The last pinion of a servo's gear train drives the output wheel and takes the hardest tooth load in the servo. Heights are from its underside.

- It turns freely on a fixed, hardened 1.6 mm pin.
- It drives a 33-tooth steel wheel: module 0.5, 20°, shift -0.3, 11.0 mm between axes, face from -1.1 to 3.2 mm. Reduction 3:1.
- It carries, and is driven by, a hardened steel wheel with a 5.5 mm bore, seated from 3.6 to 5.6 mm. The joint is permanent and passes the full torque.
- Torque: 0.85 N·m at stall, 0.27 N·m lasting; 177 rpm.
- Greased, with shocks from the road.
- Yearly need: 100,000.

Tooth load comes first: 0.85 N·m / 2.75 mm = 309 N on 3.2 mm of shared face, about 580 MPa at the root with a form factor of 3. That calls for hardened 420 stainless steel.

A 3:1 reduction to 33 teeth gives eleven. The +0.3 shift limits undercut and thickens their roots, and it cancels the wheel's -0.3, so the centres stay at 11.0 mm. The tips are 6.8 mm across, and 1.46 mm of steel remains between root and bore.

The blank's upper 2.0 mm is turned down to 5.53 mm, and the teeth are hobbed over the whole 5.6 mm, with no wheel in the hob's way. Eleven lands press into the wheel's 5.5 mm bore and grip it, and a 0.1 mm chamfer starts them. The press closes the pinion's bore slightly, so it is broached to 1.62 mm and still runs free on the pin.

The model, in CadQuery:

```python
"""Third pinion."""

import math
import cadquery as cq

STAGES = [
    (0.25, 10, 60, 0.4, -0.4, 0, 0.05),
    (0.3, 11, 50, 0.35, -0.2, 0.01, 0.03),
    (0.4, 11, 35, 0.3, -0.3, 0.01, 0.03),
    (0.5, 11, 33, 0.3, -0.3, 0.01, 0.01),
]
PRESSURE_ANGLE, ROOT_ROUND = 20, 0.2  # the round's height is in modules
PINIONS = [dict(module=m, teeth=z, shift=x, backlash=j) for m, z, _, x, _, j, _ in STAGES]
GEAR_PRESS = 0.03
GEAR_BREAK = 0.1
THIRD_BORE = 1.62
THIRD_PINION_H = 3.6
THIRD_WHEEL_H = 2
THIRD_SEAT_D = 5.5


def tip_d(gear):
    return gear["module"] * (gear["teeth"] + 2 + 2 * gear["shift"])


def polar(radius, angle):
    return radius * math.cos(angle), radius * math.sin(angle)


def involute_teeth(gear):
    """A spur gear's outline, with a tooth on +x."""
    module, teeth, angle = gear["module"], gear["teeth"], math.radians(PRESSURE_ANGLE)
    pitch_r, tip_r = module * teeth / 2, tip_d(gear) / 2
    base_r, root_r = pitch_r * math.cos(angle), tip_r - 2.25 * module
    thickness = module * (math.pi / 2 + 2 * gear["shift"] * math.tan(angle)) - gear["backlash"]

    def half(radius):
        local = math.acos(min(base_r / radius, 1))
        return thickness / (2 * pitch_r) + math.tan(angle) - angle - math.tan(local) + local

    foot_r = root_r + ROOT_ROUND * module
    radii = [foot_r + (tip_r - foot_r) * k / 5 for k in range(6)]
    step = 2 * math.pi / teeth
    outline = cq.Workplane("XY").moveTo(*polar(foot_r, -half(foot_r)))
    for a in (k * step for k in range(teeth)):
        outline = (
            outline
            .spline([polar(r, a - half(r)) for r in radii[1:]], includeCurrent=True)
            .threePointArc(polar(tip_r, a), polar(tip_r, a + half(tip_r)))
            .spline([polar(r, a + half(r)) for r in reversed(radii[:-1])], includeCurrent=True)
            .threePointArc(polar(root_r, a + step / 2), polar(foot_r, a + step - half(foot_r)))
        )
    return outline.close()


gear = PINIONS[3]
face = THIRD_PINION_H
seat_d = THIRD_SEAT_D
seat_h = THIRD_WHEEL_H
bore = THIRD_BORE

pinion = (
    cq.Workplane("XY")
    .circle((tip_d(gear) + 1) / 2)
    .extrude(face)
    .faces(">Z")
    .workplane()
    .circle((seat_d + GEAR_PRESS) / 2)
    .extrude(seat_h)
    .faces(">Z")
    .edges()
    .chamfer(GEAR_BREAK)
    .intersect(involute_teeth(gear).extrude(face + seat_h))
    .cut(cq.Workplane("XY").circle(bore / 2).extrude(face + seat_h))
)

result = pinion
```
